A wafer dryer's controller sits in a drawer that slides on a shelf, in an opening 343.3 mm wide and 107.3 mm high, and this part is the drawer's front frame. With x from the middle and heights from the shelf, it carries a steel control plate of 296 x 101.6 mm, centred 51.65 mm up, by M4 screws at x = ±142 and heights of 9.15 and 94.15 mm; the controller's case, 269 mm wide and reaching 99.2 mm up, goes in through it from the front, and two polypropylene runners 9.53 mm thick and 32 mm high join its rear with their outer faces at x = ±171.05. The operator pulls the drawer out with two fingers, at an estimated 15 N, and when it slides shut it must stop on two guide ends that stand 7.5 mm out from the opening's sides, 32.6 to 45.3 mm up; 300 a year.

The case needs almost the whole opening, so what remains is a narrow frame. I rout it from 9.53 mm polypropylene sheet, which welds to the runners and is thick enough to tap for the M4 screws.

It is 342.1 x 106.7 mm, which leaves 0.6 mm at each side and above. The cut-out, 272 mm wide and 100 mm high, is open at the bottom and clears the case by 1.5 mm a side and 0.8 mm on top. Only 6.7 mm of board is left above it, but the steel plate is screwed to both legs and stiffens them.

The legs are 35 mm wide. Each has a 25.4 mm finger hole at x = 153 mm; the plate covers its inner edge and leaves 17.7 mm open for a fingertip. The holes start 5.6 mm above the guides, so each leg meets its guide's end over a width of 6.9 mm, all but the lowest 2.4 mm, where the runner's groove ends.

Grooves 2 mm deep in the rear locate the runners for welding.

CAD program (OpenSCAD, mm):

```openscad
// Drawer front.

$fn = 96;

WIDTH = 356;
SKIN = 6.35;
BOARD = 9.53;
INSIDE = WIDTH - 2 * SKIN;
// rebates locate the panels for welding
REBATE = 2;
REBATE_PLAY = 0.1;
REBATE_R = 3;
FRONT_H = 489;
AXIS_H = 197;
ROOF_H = FRONT_H - SKIN;
SHELF_H = 369;
SHELF_V = SHELF_H + SKIN - AXIS_H;
DRAWER_PLAY = 0.6;
TUNNEL_W = 272;
TUNNEL_H = 100;
TUNNEL_R = 2.5;
DRAWER_W = INSIDE - 2 * DRAWER_PLAY;
RUNNER_H = 32;
FINGER_D = 25.4;
FINGER_X = 153;
FINGER_V = 242;
PLATE_SCREWS = [for (v = [187.5, 272.5], x = [-142, 142]) [x, v]];

height = ROOF_H - SHELF_H - SKIN - DRAWER_PLAY;
eps = 0.01;

module rounded_rect(size, r) {
    offset(r = r)
        square([size[0] - 2 * r, size[1] - 2 * r], center = true);
}

module outline() {
    difference() {
        translate([-DRAWER_W / 2, 0])
            square([DRAWER_W, height]);
        rounded_rect([TUNNEL_W, 2 * TUNNEL_H], TUNNEL_R);
        for (s = [-1, 1])
            translate([s * FINGER_X, FINGER_V - SHELF_V])
                circle(d = FINGER_D);
        for (p = PLATE_SCREWS)
            translate([p[0], p[1] - SHELF_V])
                circle(d = 4);
    }
}

// The rebate in which a runner stands, cut from the z = 0 face upward.
module runner_rebate() {
    translate([0, RUNNER_H / 2, -eps])
        linear_extrude(REBATE + eps)
            rounded_rect([BOARD + 2 * REBATE_PLAY, RUNNER_H + 2 * REBATE_R], REBATE_R);
}

difference() {
    linear_extrude(BOARD)
        outline();
    for (s = [-1, 1])
        translate([s * (DRAWER_W - BOARD) / 2, 0, 0])
            runner_rebate();
}
```
